- One of four radiating elements of a small satellite's 436.5 MHz antenna. It should be as long as the stowed space allows.
- Datum: the hinge's pivot. The rod's end is glued into a 2.85 mm socket, from 10 to 20 mm out, with conductive epoxy.
- Stowed, it hangs straight down, and the satellite's feet end 109.5 mm below the pivot.
- Solar cells and screw heads come within 2.3 mm of its axis on the inward side; the deployer allows 3 mm outward.
- Near the tip it rests in a fork whose root has a 1.5 mm radius.
- A spring lifts it to 48° above level and gives 1.2 N mm there. The socket's own weight takes 0.1 of that.
- Sees launch vibration, vacuum and sun. Twenty a year.

The stowed space sets the length: 99 mm of rod gives a reach of 109 mm and stops 0.5 mm short of the feet.

I choose drawn 7075-T6 tube, 2.8 mm across with a 0.45 mm wall. It weighs 0.92 g, where a solid rod would weigh 1.7 g. At the open stop its weight asks 0.009 N × 59.5 mm × cos 48° = 0.36 N mm of the spring, about half of what the solid rod would.

The strong alloy matters because the thin tube is easily bent by hand. With an 89 mm lever from the socket's mouth, it starts to yield at about 10 N on the tip.

The tube is sawn, faced and chamfered 0.15 mm at both ends, so it enters the socket without scraping off the glue. Gold over nickel keeps oxide away from the conductive joint.

The part in CadQuery (millimetres):

```python
"""Antenna rod, along x from its glued end; the hinge's pivot lies at x = -10."""

import cadquery as cq

ROD_REACH = 109  # from the pivot
ROD_D, ROD_WALL, ROD_CHAMFER = 2.8, 0.45, 0.15  # an open rod is no handle: 12 N at its tip bends it
ROD_SEAT = 10
ROD_L = ROD_REACH - ROD_SEAT

rod = (
    cq.Workplane("YZ")
    .circle(ROD_D / 2)
    .extrude(ROD_L)
    .faces("<X or >X")
    .edges()
    .chamfer(ROD_CHAMFER)
    .cut(cq.Workplane("YZ").circle(ROD_D / 2 - ROD_WALL).extrude(ROD_L))
)

result = rod
```
